- Keeps dust and splashes out of the connector box at the foot of a robot.
- Datum: the middle of the box's opening.
- Box: an opening of 360 x 128 mm with 15 mm corners, in a face of cast iron that stays as cast.
- Cover: a flat steel plate, 420 x 186 x 4 mm, with 10 mm corners. Its sockets reach into the opening, up to 178 mm from the middle.
- Eight M6 screws at (±196, ±79) and (±65, ±79) hold the cover.
- Traces of grease and oil, 5 to 40 °C. The cover comes off for a battery change every few years, and the seal should survive that.
- 600 a year.

The box's face isn't milled, so the seal must fill the unevenness of a casting. Paper or a thin film won't do that; 2 mm of soft rubber will. NBR stands the grease.

It is die-cut from sheet in one stroke, with holes and window. The outline follows the cover, 420 x 186 mm, so no edge sticks out and none of the cover's rim lies hollow.

The window is 364 x 132 mm, 2 mm wider than the opening on every side. Rubber that spreads under the screws then doesn't creep into the opening, and the sockets pass freely. A band of 27 to 28 mm remains all round, with the screws near its middle.

The screw holes are 7 mm, so the sheet drops over M6 screws even if it has stretched a little.

The model, in CadQuery:

```python
"""Plate gasket."""

import cadquery as cq

PANEL_W, PANEL_H = 420, 186
GASKET_T = 2
PLATE_SCREWS = [(y, z) for y in (-196, -65, 65, 196) for z in (-79, 79)]

plate = (
    cq.Workplane("XY")
    .rect(PANEL_W, PANEL_H)
    .extrude(GASKET_T)
    .edges("|Z")
    .fillet(10)
)

window = (
    cq.Workplane("XY")
    .rect(2 * 182, 2 * 66)
    .extrude(GASKET_T)
    .edges("|Z")
    .fillet(15)
)

screws = cq.Workplane("XY").pushPoints(PLATE_SCREWS).circle(7 / 2).extrude(GASKET_T)

result = plate.cut(window).cut(screws)
```
